In the doorway of a domed cockpit, people step on a 3 mm aluminium ring that spans radii of 700 to 802 mm. The hull supports it only from 760 mm outward, so the inner part would bend under a shoe. A plywood deck lies below, nominally 38.5 mm under the ring, though bonded assembly makes that gap vary. Supports are wanted at 712 mm radius, 7.5° and 22.5° each side of the doorway's middle. Any one may take a whole person, 1,000 N. Wet shoes drip on them. Forty a year are called for.

A short column in pure compression is all this takes. I saw it from 20 mm round 6061-T6 bar and anodise it against the wet.

Strength doesn't decide the diameter: 1,000 N on 314 mm² is only 3.2 MPa. The 20 mm gives a footing that stands upright by itself, a fair area to bond to the ring, and less pressure on the plywood than a thin pin. It also just fits the place: at 712 mm radius it reaches in to 702 mm, 2 mm short of the ring's inner edge.

The length is the nominal gap of 38.5 mm. Since the real gap varies, each post is sawn a little longer and filed to fit when the ring goes on. That is quicker for four pieces than an adjusting screw, and leaves nothing to work loose underfoot. Filing takes the anodising off one end, so that end goes up, where the adhesive under the ring covers it. Otherwise a plain cylinder has no right way up.

The part in CadQuery (millimetres):

```python
"""Sill post. Carries a foot on the ring in the doorway down to the deck."""

import cadquery as cq

RIM_Z = 800
HULL_HALF_H = 325
FRAME_H = 560
PANEL_T = 8
DECK_Z = RIM_Z + FRAME_H / 2
TAPE_T = 1.5
RING_Z = RIM_Z + HULL_HALF_H + TAPE_T
SILL_POST_D = 20
SILL_POST_L = RING_Z - DECK_Z - PANEL_T  # each is filed to its gap on assembly

post = cq.Workplane("XY").circle(SILL_POST_D / 2).extrude(SILL_POST_L)

result = post
```
